The waist pack of a walking aid has a zipped pocket for small things on its front. This part is the pocket's lower portion, below the zip.

- It is sewn to a flat face 156 mm wide. Heights are measured from a level 121 mm above the pack's bottom, and x from the middle of its width; the face begins at y -41.
- Two straps hang from the face at x ±45, starting at y -22 and running down. Keep off them.
- The zip crosses at y 14 and its mouth is 2 mm wide. Its course is 150 mm wide and stands 28 mm off the face, with ends curved to a 30 mm radius.
- Things put in should rest on the floor and not slide out when the zip is open.
- It should keep its shape when empty.
- 20 a year.

To keep its shape when empty, the pocket is formed in one piece from 1.5 mm fabric, with no seams at its corners. It is open at the back, where the pack's face closes it.

The upper edge ends at y 13, half the mouth's width below the zip's line, and follows the zip's course: 150 mm wide, 28 mm deep, with the sides rising on a 30 mm arc. The lower edge is at y -20, which leaves 2 mm above the straps.

The floor rises more steeply from the pack than the sides do. It draws in by 12 mm over the pocket's depth and the sides by 20 mm, so things rest on it well below the mouth. The lower corners have a 22 mm radius at the seam and get tighter toward the front face. All walls lean inward, so the piece lifts off its form.

At the back the floor and sides end in a strip 9 mm wide that lies flat on the pack's face. Without it the pocket couldn't be sewn on: it would meet the face with only the 1.5 mm cut edge of its fabric. The strip is turned inward once the piece is off its form, and stitched to the face before the pocket's upper portion and the zip go on. Three notches in each lower corner let it lie flat, as its free edge is 13 mm shorter round the corner than the wall is. There is no room to turn it outward, with 2 mm to the straps and 3 mm to each side of the face.

CAD program (CadQuery, mm):

```python
"""Front pocket."""

import math
import cadquery as cq

CLOTH_T = 1.5
FRONT_POCKET = dict(width=150, low=-20, high=60, r_low=22, r_high=32, bulge=30, k_low=0.6, k_high=1.2, r_face=14)
DOME_ARC = 70
POCKET_ZIP_Y = 14
POCKET_MOUTH = 2
SEAM_W, NOTCH_W = 9, 2  # the lap of the seam, and what is left open of each notch once the lap is turned in


def panel(width, low, high, r_low, r_high):
    return (
        cq.Sketch()
        .push([(0, (low + high) / 2)])
        .rect(width, high - low)
        .reset()
        .vertices("<Y")
        .fillet(r_low)
        .reset()
        .vertices(">Y")
        .fillet(r_high)
        .reset()
    )


def swell_section(angle, width, low, high, r_low, r_high, bulge, k_low, k_high, r_face, wall=0):
    """A stuffed panel's outline, so far up its arc. With a wall, that of the room inside."""
    a = math.radians(angle)
    drawn = (1 - math.cos(a)) / (1 - math.cos(math.radians(DOME_ARC)))
    steep = lambda k: math.atan(k * math.tan(a))
    inset = lambda k: k * bulge * (1 - math.cos(a)) + wall * (1 - math.sin(a) * math.sin(steep(k))) / math.cos(steep(k))
    corner = lambda r: r + (r_face - r) * drawn - wall * math.cos(a)
    outline = panel(width - 2 * inset(1), low + inset(k_low), high - inset(k_high), corner(r_low), corner(r_high))
    return outline.moved(cq.Location(cq.Vector(0, 0, (bulge - wall) * math.sin(a))))


def swell(**sizes):
    """A stuffed panel: it rises from its outline on an arc to a flat face."""
    sections = [swell_section(DOME_ARC * step / 7, **sizes) for step in range(8)]
    return cq.Workplane("XY").placeSketch(*sections).loft()


def pouch(sizes):
    return swell(**sizes).cut(swell(**sizes, wall=CLOTH_T))


side = -1
corner_x, corner_y = FRONT_POCKET["width"] / 2 - FRONT_POCKET["r_low"], FRONT_POCKET["low"] + FRONT_POCKET["r_low"]

# the seam's lap lies on the pack's face, inside the pocket; it starts within the wall
lap = (
    cq.Workplane("XY")
    .placeSketch(swell_section(0, **FRONT_POCKET, wall=CLOTH_T / 2))
    .extrude(CLOTH_T)
    .cut(cq.Workplane("XY").placeSketch(swell_section(0, **FRONT_POCKET, wall=SEAM_W)).extrude(CLOTH_T))
)
notch = cq.Workplane("XY").box(FRONT_POCKET["r_low"], NOTCH_W, CLOTH_T, centered=(False, True, False))
for s in (-1, 1):
    for turn in (15, 45, 75):
        lap = lap.cut(notch.rotate((0, 0, 0), (0, 0, 1), s * turn - 90).translate((s * corner_x, corner_y, 0)))

above_mouth = (
    cq.Workplane("XY")
    .box(2 * FRONT_POCKET["width"], FRONT_POCKET["high"], 3 * FRONT_POCKET["bulge"], centered=(True, False, True))
    .translate((0, POCKET_ZIP_Y + side * POCKET_MOUTH / 2, 0))
)

result = pouch(FRONT_POCKET).union(lap).cut(above_mouth)
```
